A fitter resetting a welding robot's shoulder needs a clean, bright spot for the zero mark, on a casting that is otherwise painted. The spot is the flat top of a cast block on the turret, 76 mm long and 37 mm wide, with its long edges rounded by 3 mm and its short ones by 5 mm. The part must stay within that flat and rise no more than 5 mm. It carries no load, but sees spatter, dust and wiping with solvent. 1,500 are needed a year.

Nothing pulls on this piece, so it needs no holes: it is bonded to the block with elastic adhesive. I cut it from 2 mm aluminium 5052-H32 sheet and anodise it, which gives a hard, pale face that stands out from the paint and survives wiping.

At 26 by 18 mm it is large enough to hold with the fingers while it is set, and it keeps to the flat between the block's rounded edges. The corners have a 2 mm radius, so that they don't catch a cloth. The top is left plain for the mark.

CAD program (build123d, mm):

```python
"""Zero plate, drawn in its place on the turret: the origin is on the robot's upright swivel axis, level with the underside of its foot.

The block spans x = 132 to 208 and y = -82 to -45, and its top is at z = 660. L is the shoulder's axis.
"""

import math
from build123d import *

def sign(side):
    return -1 if side[0] == "-" else 1


def polar(radius, angle, about=(0, 0)):
    return about[0] + radius * math.cos(math.radians(angle)), about[1] + radius * math.sin(math.radians(angle))


def oblong(u0, u1, v0, v1, r):
    return [(u0 + r, v0 + r, r), (u1 - r, v0 + r, r), (u1 - r, v1 - r, r), (u0 + r, v1 - r, r)]


def grown(discs, by):
    return [(u, v, r + by) for u, v, r in discs]


def band(discs):
    """For each disc: where the outline meets it, the middle of its arc, and where it leaves."""
    leaves = [math.degrees(math.atan2(b[1] - a[1], b[0] - a[0]) - math.acos((a[2] - b[2]) / math.dist(a[:2], b[:2])))
              for a, b in zip(discs, discs[1:] + discs[:1])]
    arcs = []
    for (u, v, r), start, end in zip(discs, leaves[-1:] + leaves[:-1], leaves):
        wrap = (end - start) % 360 if r > 0 else -((start - end) % 360)
        arcs.append([polar(r, start + wrap * share, (u, v)) for share in (0, 0.5, 1)])
    return arcs


ZERO_BLOCK_TOP, ZERO_PLATE, ZERO_PLATE_T = 660, oblong(177, 203, -78, -60, 2), 2  # it carries the zero mark of L
AXES = {"X": ((1, 0, 0), (0, 1, 0), (0, 0, 1)), "Y": ((0, 1, 0), (1, 0, 0), (0, 0, 1)), "Z": ((0, 0, 1), (1, 0, 0), (0, 1, 0))}
ADD = Mode.ADD
ASIDE = Mode.PRIVATE


def spot(side, level, u=0, v=0):
    normal, first, second = (Vector(a) for a in AXES[side[-1]])
    return normal * level + first * u + second * v


def on(side, level, u=0, v=0):
    """The plane that looks toward side, with its origin at a spot."""
    return Plane(spot(side, level, u, v), x_dir=AXES[side[-1]][1], z_dir=spot(side, sign(side)))


def outline(side, level, discs):
    if len(discs) == 1:
        return Wire.make_circle(discs[0][2], on(side, level, *discs[0][:2]))
    arcs, edges = [[spot(side, level, *p) for p in arc] for arc in band(discs)], []
    for arc, following in zip(arcs, arcs[1:] + arcs[:1]):
        edges += [Edge.make_three_point_arc(*arc), Edge.make_line(arc[2], following[0])]
    return Wire(edges)


def feature(solid, mode):
    if mode != ASIDE:
        add(solid, mode=mode)
    return solid


def rim(solid, axis, level):
    """The edges of a solid that lie at a level."""
    return [e for e in solid.edges() if all(abs((e @ t).dot(spot(axis, 1)) - level) < 1e-4 for t in (0, 0.5, 1))]


def slab(axis, start, end, discs, draft=0, edge=0, heel=0, mode=ADD, stock=(0, 0)):
    """An outline extruded from start to end; it narrows by the draft, and is rounded at its end (edge) and start (heel)."""
    if any(stock):  # a casting's machining stock carries the draft on
        way = math.copysign(1, end - start)
        start, end, discs = start - way * stock[0], end + way * stock[1], grown(discs, stock[0] * math.tan(math.radians(draft)))
    if draft:
        top = grown(discs, -abs(end - start) * math.tan(math.radians(draft)))
        if len(discs) == 1:
            solid = Solid.make_cone(discs[0][2], top[0][2], abs(end - start), on("+-"[end < start] + axis[-1], start, *discs[0][:2]))
        else:
            solid = Solid.make_loft([outline(axis, start, discs), outline(axis, end, top)], ruled=True)
    else:
        solid = Solid.extrude(Face(outline(axis, start, discs)), spot(axis, end - start))
    for radius, level in ((edge, end), (heel, start)):
        if radius:
            solid = solid.fillet(radius, rim(solid, axis, level))
    return feature(solid, mode)


with BuildPart() as plate:
    slab("Z", ZERO_BLOCK_TOP, ZERO_BLOCK_TOP + ZERO_PLATE_T, ZERO_PLATE)

result = plate.part
```
